Design the tread of a guided vehicle's drive wheel for dusty indoor concrete.

- It sits on a steel rim 206 mm across and 72 mm wide. The seat has five grooves, 4 mm wide and 1.5 mm deep, spaced 12 mm apart about the middle, with knurled lands between.
- The axle stands 125 mm above the floor when new.
- Load 19.6 kN at 0.65 m/s. Peak torque 1,030 N m, either way. It also turns on the spot under full load.
- Frame plates stand 40 mm either side of the wheel's middle plane, and must not be touched when the tread bulges.
- It may not creep round the rim or walk off it.
- 200 a year, plus replacements.

At 19.6 kN on a tyre of this size, ordinary rubber would flatten and heat up too much. Polyurethane of 93 Shore A carries more and wears slowly on concrete. It is cast straight onto the rim, so it fills the grooves and bonds to the primed steel; a pressed-on band would rely on its grip alone.

The bond has an easy task, though it is mainly the stretch above the floor contact that carries the torque: 1,030 N m at the seat's 103 mm radius is 10 kN. If the tread flattens by 3 mm, it touches over a length of about 55 mm, which with the 71 mm foot makes 3,900 mm² of seat, or 2.6 MPa. Polyurethane well bonded to primed steel holds several times that. The five ribs in the grooves hold it sideways when the wheel scrubs.

The tyre is 22 mm thick, for 250 mm outside. Its foot is 71 mm wide, which leaves 0.5 mm of bare rim on each side for the mould to shut on. The flanks taper to 60 mm at the tread, 10 mm from each plate, so there is room to bulge. The tread's edges are rounded to 6 mm, since sharp ones tear when the wheel turns on the spot.

CAD program (OpenSCAD, mm):

```openscad
// Tyre. The axle lies along Z, and the wheel's middle plane is at Z = 0.

$fn = 360;
eps = 0.01;

wheel_r = 125;
rim_r = 103;
rim_half = 36;
tread_half = 30;
tread_edge = 6;
tyre_half = rim_half - 0.5;  // the mould shuts on the rim's edges
rim_grooves = [-26 : 12 : 22];  // key the tyre sideways; the lands between are knurled for its torque
rim_groove_w = 4;
rim_groove_depth = 1.5;

edge_steps = 24;


module tyre_section() {
    turn = atan2(wheel_r - rim_r, tyre_half - tread_half);  // from the tread round to the sidewall
    edge_x = wheel_r - tread_edge;
    edge_y = tread_half - tread_edge * tan(turn / 2);

    polygon(concat(
        [[rim_r, -tyre_half]],
        [for (i = [0 : edge_steps])
            let (a = -turn + turn * i / edge_steps)
            [edge_x + tread_edge * cos(a), -edge_y + tread_edge * sin(a)]],
        [for (i = [0 : edge_steps])
            let (a = turn * i / edge_steps)
            [edge_x + tread_edge * cos(a), edge_y + tread_edge * sin(a)]],
        [[rim_r, tyre_half]]
    ));
}


module rim_grooves() {
    for (at = rim_grooves)
        translate([rim_r - rim_groove_depth, at])
            square([rim_groove_depth + eps, rim_groove_w]);
}


rotate_extrude()
    union() {
        tyre_section();
        rim_grooves();
    }
```
